A charger's socket needs a ring that carries its flap and clamps the socket to the housing, outdoors at −20 to +50 °C; 20,000 are made a year. It sits in a recess 101 mm across whose flat seat faces 35° down; from the seat and the socket's axis (Y up), four 3.5 mm screws at ±28 × ±28 arrive from behind, reach height 12, share a 100 N plug push and squeeze a 2 mm rubber sheet, 92 mm across, to 1.6. The flap is 68 mm across with a 20 mm wide hinge and tab, turns on a 3 × 28 mm pin, knurled to 3.25 at its left end, at Y 38, height 10.5, and must stop at 110°, when its tail is down to height 3.7; a 1.1 mm spring leg at X 6.8, Y 34 brings 158 N mm, and the flap's catch, 4.4 mm wide, has its barb at Y −33.5, height 3.15, and bends 0.5 mm.

Screws, hinge pin and spring all load this ring, so it is injection moulded in PA6-GF30, which is stiff and holds thread-forming screws. The four 3 mm screw holes are blind and end about 2 mm under the front, so nothing shows. Each screw takes 100/4 = 25 N if the push is central.

The outer rim rests on the seat, and the underside inside it is 1.6 mm higher, which fixes the rubber's squeeze. A 70 mm bore leaves 1 mm round the flap. The body is hollow behind, with walls of about 2.5 mm, and drains through two openings into the tab's notch, its lowest point.

The pin goes in from the left until the bore narrows to 2 mm; the knurl at its left end then bites into the 3 mm bore. The hinge notch has its floor at 3.7 mm, which stops the flap at 110°. The catch slides down a 10° ramp on a bead and, on opening, leaves over a 45° underside, so closing takes less force than opening.

The part in CadQuery (millimetres):

```python
"""Socket ring."""

from math import cos, radians, sin, tan
import cadquery as cq

DRAFT, LEAST_DRAFT, SHUT_OFF = 1, 0.55, 3
ROOT = 1.25
RING_R, RING_BORE, RING_EDGE, RING_TOP, RING_WALL = 50, 35, 15, 18, 2.5
TAB = 20
TAIL = 4.5
HINGE_Y, HINGE_Z, PIN, PIN_LENGTH, OPENING = 38, 10.5, 3, 28, 110
PIN_ENTRY = 3.4
KNOCK_OUT = 2
NOTCH_Z = HINGE_Z - TAIL * sin(radians(OPENING)) + (RING_TOP - HINGE_Z) * cos(radians(OPENING))
CATCH_Y = -32
GASKET_SET = 1.6
CATCH_W = 4.4
BEAD = [(-33, 3.7), (-34.3, 11), (-35.6, 11), (-36, GASKET_SET), (-35.1, GASKET_SET)]
SPRING_WIRE = 1.1
SPRING_R = 4
SPRING_PITCH = 1.13
SPRING_TURNS = 12
SPRING_LENGTH, LEG_Y = SPRING_PITCH * SPRING_TURNS, HINGE_Y - SPRING_R - SPRING_WIRE / 2
SOCKET_SCREWS = [(x, y) for x in (-28, 28) for y in (-28, 28)]


def prism(corners, z0, z1, draft=0):
    """The counterclockwise polygon from z0 to z1, narrowing toward z1 by the draft."""
    inset = abs(z1 - z0) * tan(radians(draft))
    end = []
    for a, b, c in zip(corners[-1:] + corners[:-1], corners, corners[1:] + corners[:1]):
        m = cq.Vector(b[1] - a[1], a[0] - b[0]).normalized()
        n = cq.Vector(c[1] - b[1], b[0] - c[0]).normalized()
        shift = (m + n) * (inset / (1 + m.dot(n)))
        end.append((b[0] - shift.x, b[1] - shift.y))
    return (
        cq.Workplane("XY", origin=(0, 0, z0))
        .polyline(corners).close()
        .workplane(offset=z1 - z0)
        .polyline(end).close()
        .loft(ruled=True)
    )


def plate(w, h, x=0, y=0):
    return [(x - w / 2, y - h / 2), (x + w / 2, y - h / 2), (x + w / 2, y + h / 2), (x - w / 2, y + h / 2)]


def post(d, start, end, draft):
    """A round boss or hole, d across at its start."""
    way = cq.Vector(*end) - cq.Vector(*start)
    r = d / 2 - way.Length * tan(radians(draft))
    return cq.Workplane(obj=cq.Solid.makeCone(d / 2, r, way.Length, cq.Vector(*start), way))


def turned(*corners):
    """A profile in (radius, Z), revolved."""
    return cq.Workplane("XZ").polyline(corners).close().revolve(360, (0, 0, 0), (0, 1, 0))


def along_hinge(d, x0, x1, draft):
    return post(d, (x0, HINGE_Y, HINGE_Z), (x1, HINGE_Y, HINGE_Z), draft)


def ring_notches(grow=0):
    """Room for the flap's hinge, flared for the open flap, and for its finger tab."""
    x, knee, end = TAB / 2 + 0.3 + grow, HINGE_Y + 3 - grow / 2, RING_R + 2
    half = [(x + 12 - grow, 27.5), (x, RING_BORE + 1), (x, knee), (x + end - knee, end)]
    hinge = half + [(-u, v) for u, v in half[::-1]]
    return [prism(s, NOTCH_Z - grow, RING_TOP + 1, -DRAFT) for s in (hinge, plate(2 * x, RING_R, y=-RING_R))]


def ring_hollow():  # open to the tab's notch at its lowest corners, to drain
    bore, w = RING_BORE, RING_WALL
    hinge, tab = ring_notches(w)
    for side in (-1, 1):
        tab = tab.cut(prism(plate(6, 8, side * (TAB / 2 + 2), 4 - RING_R), 0, RING_TOP, SHUT_OFF))
    hollow = (
        turned((bore + w - 0.3, 0), (RING_R - w + 0.2, 0), (RING_R - w - 0.5, RING_EDGE - w + 0.4), (bore + w, RING_TOP - w - 0.5))
        .edges("%CIRCLE and (not <Z)").fillet(ROOT)
        .cut(hinge)
        .cut(tab)
        .cut(prism(plate(PIN_LENGTH + 3, 20, y=HINGE_Y), RING_TOP, HINGE_Z - PIN, DRAFT))
    )
    for x, y in SOCKET_SCREWS:
        hollow = hollow.cut(post(7.5, (x, y, RING_TOP), (x, y, GASKET_SET), DRAFT))
    return hollow


def pin_bores():
    """The hinge pin goes in from the left, up to the step of a narrower hole on the right."""
    x = PIN_LENGTH / 2
    pin = cq.Workplane("YZ", origin=(0, HINGE_Y, HINGE_Z)).circle(PIN / 2).extrude(x, both=True)
    return pin, along_hinge(PIN_ENTRY, -x, -RING_R, -LEAST_DRAFT), along_hinge(KNOCK_OUT, x, RING_R, -LEAST_DRAFT)


ring = (
    turned((RING_BORE - 0.3, 0), (RING_R, 0), (RING_R - 0.4, RING_EDGE), (RING_BORE, RING_TOP))
    .edges("%CIRCLE and (not <Z)").fillet(1)
    .cut(cq.Workplane("XY").circle(RING_R - RING_WALL - 1).extrude(GASKET_SET))
)
for tool in (ring_hollow(), *ring_notches(), *pin_bores()):
    ring = ring.cut(tool)

catch = (
    cq.Workplane("YZ").polyline(BEAD).close().extrude(CATCH_W, both=True)
    .intersect(prism(plate(CATCH_W + 2, 20, y=CATCH_Y), 0, RING_TOP, DRAFT))
)
ring = ring.union(catch)

for x, y in SOCKET_SCREWS:
    ring = ring.cut(post(3, (x, y, GASKET_SET), (x, y, RING_EDGE), LEAST_DRAFT))

# The spring's leg sits in a square pocket in a rounded boss.
seat_x, seat_y = SPRING_LENGTH / 2, LEG_Y + 0.8
seat = (
    cq.Workplane("XY", origin=(seat_x, seat_y, GASKET_SET))
    .placeSketch(cq.Sketch().rect(5.6, 5.6).vertices().fillet(1))
    .extrude(NOTCH_Z + 2 - GASKET_SET, taper=DRAFT)
)
ring = ring.union(seat).cut(prism(plate(1.6, 1.6, seat_x, seat_y), GASKET_SET, RING_TOP, -DRAFT))

result = ring
```
